On a fixed 2 mm pin, this piece swings a breaker's contact lever and shows its position. Datum: the pin's axis and the lever's mid plane; angles run anticlockwise from the contacts. The lever, 1.5 mm thick, has a 2.3 mm hole at radius 5.1 mm, 150°, loads it with 30 N, and leaves 4 mm free round the pin. A case bearing of 4.2 mm bore lies 0.9 to 4.5 mm below the plane. A pawl with a 2.1 mm bore sits at 10.1 mm, 189°, 2.65 to 6.85 mm above; it brings 17 N at 3.65 mm and needs a back stop with 0.5 mm play. A trip lever shares the pin from 2.65 mm up; its spring hooks on a 1.6 mm peg at 4.4 mm, 50°, which also stops the trip lever at rest. A window 2 mm high, its inside face at 12.4 mm, 189°, down to 4.5 mm below, must show green when open and nothing after 15° of closing. 3,000,000 a year, flame retardant.

Everything hangs on one side or the other of a plate, so I make a 1.6 mm plate between lever and pawl and mould studs on both faces. Green, glass-filled, flame-retardant PA6 makes the flag part of the same piece, with no paint or label.

The loads sit off the plate and would tilt it, so a 3.8 mm hub runs down into the case bearing and gives 6.9 mm of bore on the pin. The lever's stud is 2.2 mm thick: 30 N × 0.9 mm over 1.05 mm³ is 26 MPa. The pawl's 2 mm stud sees 17 × 1.15/0.785 = 25 MPa. Both are modest for this material.

The flag is 2.8 mm high, to fill the 2 mm window. At 11.5 mm radius, 15° moves it 2.9 mm along the window's height, and about 2.5 mm is enough to take it out of sight. Two 1.6 mm pegs serve, one as the pawl's back stop, the other as the spring's hook and the trip lever's rest stop.

The model, in OpenSCAD:

```openscad
// Carrier. Its long hub keeps it square on the pin. The green flag stands in the window only while the contacts are open.

$fn = 96;
eps = 0.01;

function polar(radius, angle) = radius * [cos(angle), sin(angle)];
function turned(p, angle) = [p.x * cos(angle) - p.y * sin(angle), p.x * sin(angle) + p.y * cos(angle)];

DRAFT = 0.6;
PLAY = 0.1;
WINDOW_H = 2;
WINDOW_W = 4.5;
PIN_D = 2;
HUB_R = 1.9;
HUB_FOOT = -4.4;
EYE = polar(8.5, 172);
PAWL_ANGLE = 52;
PAWL_EYE = polar(3.1, 8);
PAWL_BACK = 1.8;
PAWL_ROOM = 0.5;
PAWL_AT = EYE - turned(PAWL_EYE, PAWL_ANGLE);
CARRIER_Z = 0.9;
CARRIER_TOP = 2.5;
TRIP_TOP = 4.65;
HUB_Z = 6.5;
CLEAR_Z = 6.85;
STUD = polar(5.1, 150);
STUD_D = 2.2;
FLAG_R = 11.5;
FLAG_ANGLE = 189;
FLAG_SIZE = [1, WINDOW_H + 0.8];
POST_R = 4.4;
POST_ANGLE = 50;
PEG_D = 1.6;

// Round bosses, sunk into the plate by eps; tall ones get draft and narrow toward the end.
module rounds(place, d, start, end) {
    h = abs(end - start);
    taper = h > 2.6 ? h * tan(DRAFT) : 0;
    translate([place.x, place.y, start - sign(end - start) * eps])
        rotate([end < start ? 180 : 0, 0, 0])
            cylinder(h = h + eps, d1 = d, d2 = d - 2 * taper);
}

// A bore or stud that runs without draft.
module journal(place, d, start, end) {
    translate([place.x, place.y, min(start, end)])
        cylinder(h = abs(end - start), d = d);
}

// The points of an arc of radius r that rounds the corner p between its neighbours.
function corner(before, p, after, r) =
    let (
        a = (before - p) / norm(before - p),
        b = (after - p) / norm(after - p),
        half = acos(a * b) / 2,
        centre = p + (a + b) / norm(a + b) * r / sin(half),
        first = p + a * r / tan(half) - centre,
        from = atan2(first.y, first.x),
        sweep = (cross(-a, b) > 0 ? 1 : -1) * (180 - 2 * half),
        steps = ceil(abs(sweep) / 360 * $fn)
    )
    [for (k = [0 : steps]) centre + polar(r, from + sweep * k / steps)];

// A polygon; a third number rounds that corner.
module outline(points) {
    n = len(points);
    xy = [for (p = points) [p[0], p[1]]];
    polygon([
        for (i = [0 : n - 1])
            each len(points[i]) > 2
                ? corner(xy[(i + n - 1) % n], xy[i], xy[(i + 1) % n], points[i][2])
                : [xy[i]]
    ]);
}

module flag() {
    h = CARRIER_Z + WINDOW_W + 0.3;
    taper = 2 * h * tan(DRAFT);
    at = polar(FLAG_R, FLAG_ANGLE);
    translate([at.x, at.y, CARRIER_Z + eps])
        rotate(FLAG_ANGLE)
            mirror([0, 0, 1])
                linear_extrude(height = h + eps, scale = [1 - taper / FLAG_SIZE.x, 1 - taper / FLAG_SIZE.y])
                    square(FLAG_SIZE, center = true);
}

module plate() {
    translate([0, 0, CARRIER_Z])
        linear_extrude(height = CARRIER_TOP - CARRIER_Z) {
            outline([[-11.6, -3.4], [-9, -3.4, 1], [-6.5, -1, 2], [0, -2.3, 2], [3, -2.3, 2.5],
                     [5, 5.2, 1.5], [-7.4, 5.2, 2], [-11.7, 3.2, 1], [-12.1, 0]]);
            translate(polar(FLAG_R, FLAG_ANGLE))
                rotate(FLAG_ANGLE)
                    square(FLAG_SIZE, center = true);
        }
}

module carrier() {
    difference() {
        union() {
            flag();
            plate();
            rounds([0, 0], 2 * HUB_R, CARRIER_Z, HUB_FOOT);
        }
        journal([0, 0], PIN_D + PLAY, HUB_FOOT - eps, CARRIER_TOP + eps);
    }
    journal(STUD, STUD_D, CARRIER_Z + eps, -CARRIER_Z - 0.3);
    journal(PAWL_AT, PIN_D, CARRIER_TOP - eps, HUB_Z);
    // the pawl's back stop, with room for the other poles to latch
    rounds(PAWL_AT + turned([PAWL_EYE.x, PAWL_BACK + PEG_D / 2 + PAWL_ROOM], PAWL_ANGLE), PEG_D, CARRIER_TOP, TRIP_TOP);
    rounds(polar(POST_R, POST_ANGLE), PEG_D, CARRIER_TOP, CLEAR_Z);
}

carrier();
```
